- Carries a robot's wrist from its roll joint, with cables inside.
- Datum: the roll joint's end, axis along the link. The joint's spigot enters 22 mm: 105.9 mm across for 14 mm, then 103.9 mm with an O-ring, resting on its tip. Eight radial M5 countersunk screws 9.5 mm in, first 22.5° from a 5 mm dowel at 0°. A band 18.8 mm wide and 0.5 mm thick covers them, flush at 118 mm.
- Wrist end, 483 mm along and 128 mm aside, parallel to the datum: the rim of an 87 mm housing seats here, round a ring 77.9 mm across. The ring has a 32 mm bore, six M4 screws on 46 mm from 30°, and two 4 mm dowels on that circle at 0° and 180°. Glue under the ring seals the face. The sidestep points to 90°.
- Brake stop: 320 Nm at the roll end, about 110 Nm at the wrist.
- Coolant spray outside.
- Yearly need 300; the mill clears 300 mm.

A 128 mm sidestep over 483 mm, with room for cables, calls for a cored shape. A356 is sand cast on one core, and both ends are milled in one fixture that lets the long link hang past the table.

The body swings aside while it tapers from 118 to 87 mm, with a 4.5 mm wall. All 320 Nm at the slim end would give only 320,000 / 22,900 mm³ = 14 MPa.

The roll end is a stepped socket, 106 then 104 mm, with a 20° ramp. The O-ring is squeezed only after it has passed the screw holes. A 100 mm bore behind leaves a 2 mm ledge for the spigot's tip.

At the wrist the room narrows to 32 mm, and the end wall thickens to about 14 mm at the screws. The worst M4 sees 4 × 110 / (6 × 0.046) = 1.6 kN, so it gets long threads in the cast metal.

CAD program (CadQuery, mm):

```python
"""Forearm."""

import math
import cadquery as cq

FOREARM = 615
FINE_FIT = 0.02  # play of the pilots of cup and main bearing, of the bearings that float or slide on, and of a seam's dowel across its slot
SEAT_PRESS = 0.02
DOWEL_FLOAT = 0.3  # a seam's dowel stands in a slot, free by so much each way along the axis: only the ledge behind the socket stops the spigot
RAMP = 20
LEDGE = 2
LEAD = 0.5  # lead-in chamfers
GAP = 0.5  # running gap between a housing and the next link
CLEAR = {2.5: 2.9, 3: 3.4, 4: 4.5, 5: 5.5, 6: 6.6, 8: 9, 10: 11}
CONE_HEAD = 2.24  # ISO 10642 head, in thread diameters
BAND_T = 0.5
BAND_GLUE = 0.05
SEAM_SINK = 0.5
SIZES = dict(
    d=(150, 118, 87),  # barrel and branch
    front=(82.5, 62.5, 58.5),  # centre to the output face
    branch=(96, 73, 57),  # centre to the branch's band
    band=(20, 19, 9.5),
    lip=(0, 0, 2.5),  # land beyond the band
    socket=(136, 106, 78),  # H7
    socket_depth=(24, 22, 14),
    screw_at=(10, 9.5, 6.7),  # from the mouth
    ramp_at=(15, 14, 9.2),
    seal_bore=(134, 104, 77),  # H8
    seam_screw=((12, 6, 16), (8, 5, 12), (8, 3, 10)),  # count, thread, length
    dowel=((6, 12, 4), (5, 10, 3), (4, 8, 2)),  # across, long, thread to pull it by
)
FORE_ROWS = [(0, 118), (4, 118), (16, 115), (40, 111), (72, 105), (97, 99), (114, 94), (124, 90), (128, 87), (128, 87), (128, 87), (128, 87)]
LINK_WALL, LINK_LAND, LINK_TAPER = 4.5, 9, 26
END_BORE, END_CIRCLE, END_SCREW, END_DOWEL = 32, 46, (6, 4, 16), (4, 12)


def tan(angle):
    return math.tan(math.radians(angle))


class Size:
    """One column of SIZES, with the stations along the module's axis that follow from it."""

    def __init__(self, column):
        self.d = SIZES["d"][column]
        self.front = SIZES["front"][column]
        self.branch = SIZES["branch"][column]
        self.band = SIZES["band"][column]
        self.lip = SIZES["lip"][column]
        self.socket = SIZES["socket"][column]
        self.socket_depth = SIZES["socket_depth"][column]
        self.screw_at = SIZES["screw_at"][column]
        self.ramp_at = SIZES["ramp_at"][column]
        self.seal_bore = SIZES["seal_bore"][column]
        self.seam_screw = SIZES["seam_screw"][column]
        self.dowel = SIZES["dowel"][column]
        self.r, self.neck = self.d / 2, self.band + self.lip
        self.mouth = self.branch + self.neck
        self.seat_r = self.r - BAND_T - BAND_GLUE


MIDDLE, SMALL = Size(1), Size(2)


def turned(corners):
    """A round piece from its (r, z) half section, revolved about Z."""
    return cq.Workplane("XZ").polyline(corners).close().revolve(360, (0, 0, 0), (0, 1, 0))


def drilled(d, depth):
    return turned([(0, 1), (d / 2, 1), (d / 2, -depth), (0, -depth - d / 2 / tan(59))])


def countersunk(m, sink, depth):
    """A clearance hole whose ISO 10642 head lies sink below z = 0."""
    top, r = CONE_HEAD * m / 2 + sink, CLEAR[m] / 2
    return turned([(0, 0.3), (top + 0.3, 0.3), (r, r - top), (r, -depth), (0, -depth)])


def socket_bore(j):
    r, seal = j.socket / 2, j.seal_bore / 2
    return [(r + LEAD, 0), (r, LEAD), (r, j.ramp_at), (seal, j.ramp_at + (r - seal) / tan(RAMP)), (seal, j.socket_depth)]


def dowel_slot(d):
    return d + 2 * DOWEL_FLOAT, d + FINE_FIT


def socket_cuts(j):
    """What is taken from a neck: the socket, the band's seat, the screws' countersinks and the dowel's slot."""
    wall = j.r - j.socket / 2 + 1
    socket = turned([(0, 0), *socket_bore(j), (0, j.socket_depth)])
    start = j.lip or -1
    seat = cq.Workplane("XY", origin=(0, 0, start)).circle(j.r + 1).circle(j.seat_r).extrude(j.neck - start)
    count, thread, _ = j.seam_screw
    screw = countersunk(thread, SEAM_SINK, wall).rotate((0, 0, 0), (0, 1, 0), 90).translate((j.seat_r, 0, j.screw_at))
    screws = [screw.rotate((0, 0, 0), (0, 0, 1), (k + 0.5) * 360 / count) for k in range(count)]
    slot_plane = cq.Plane(origin=(j.seat_r + 1, 0, j.screw_at), xDir=(0, 0, 1), normal=(1, 0, 0))
    slot = cq.Workplane(slot_plane).slot2D(*dowel_slot(j.dowel[0])).extrude(-wall - 1)
    return [socket, seat, *screws, slot]


def ledge_r(j):
    """The cast bore behind a socket, on whose step the spigot stops."""
    return j.seal_bore / 2 - LEDGE


FORE_L = FOREARM - MIDDLE.front - GAP - SMALL.mouth
FORE_END = (0, FORE_ROWS[-1][0], FORE_L)


def stations(rows, start, end):
    return [(start + k * (end - start) / (len(rows) - 1), *row) for k, row in enumerate(rows)]


FORE_STATIONS = stations(FORE_ROWS, MIDDLE.neck, FORE_L)


def link_form(rows, wall=0):
    """A loft through round sections; with a wall, the room inside, narrower where the link runs aside."""
    wires = []
    for k, (z, y, d) in enumerate(rows):
        before, after = rows[max(k - 1, 0)], rows[min(k + 1, len(rows) - 1)]
        lean = (after[1] - before[1]) / (after[0] - before[0]) if 0 < k < len(rows) - 1 else 0
        outline = cq.Workplane("XY", origin=(0, y, z)).ellipse(d / 2 - wall, d / 2 - wall * math.hypot(1, lean))
        wires.append(outline.val())
    return cq.Workplane(obj=cq.Solid.makeLoft(wires))


def link_room(rows, ends):
    """The cored room of a link, narrowing into each end's bore."""
    room = link_form(rows, LINK_WALL)
    for j, seam, r, start in ends:
        way = 1 if start <= 0 else -1
        collar = turned([
            (r, start + way),
            (r, start - LINK_LAND * way),
            (j.r - LINK_WALL + 2, start - LINK_TAPER * way),
            (j.r + 4, start - LINK_TAPER * way),
            (j.r + 4, start + way),
        ])
        bore = cq.Workplane("XY", origin=(0, 0, start - way)).circle(r).extrude(way * (j.socket_depth + 2))
        room = room.cut(collar.translate(seam)).union(bore.translate(seam))
    return room


def fore_room():
    return link_room(FORE_STATIONS, [(MIDDLE, (0, 0, 0), ledge_r(MIDDLE), MIDDLE.neck), (SMALL, FORE_END, END_BORE / 2, 0)])


arm = (
    link_form(FORE_STATIONS)
    .union(cq.Workplane("XY").circle(MIDDLE.r).extrude(MIDDLE.neck))
    .cut(fore_room())
)
for tool in socket_cuts(MIDDLE):
    arm = arm.cut(tool)

end_screws = (
    cq.Workplane("XY", origin=FORE_END)
    .polarArray(END_CIRCLE / 2, 180 / END_SCREW[0], 360, END_SCREW[0])
    .circle(END_SCREW[1] / 2)
    .extrude(-LINK_TAPER / 1.5)
)
arm = arm.cut(end_screws)

end_dowel = drilled(END_DOWEL[0] - SEAT_PRESS, END_DOWEL[1] / 2).translate(FORE_END)
for x in (END_CIRCLE / 2, -END_CIRCLE / 2):
    arm = arm.cut(end_dowel.translate((x, 0, 0)))

result = arm
```
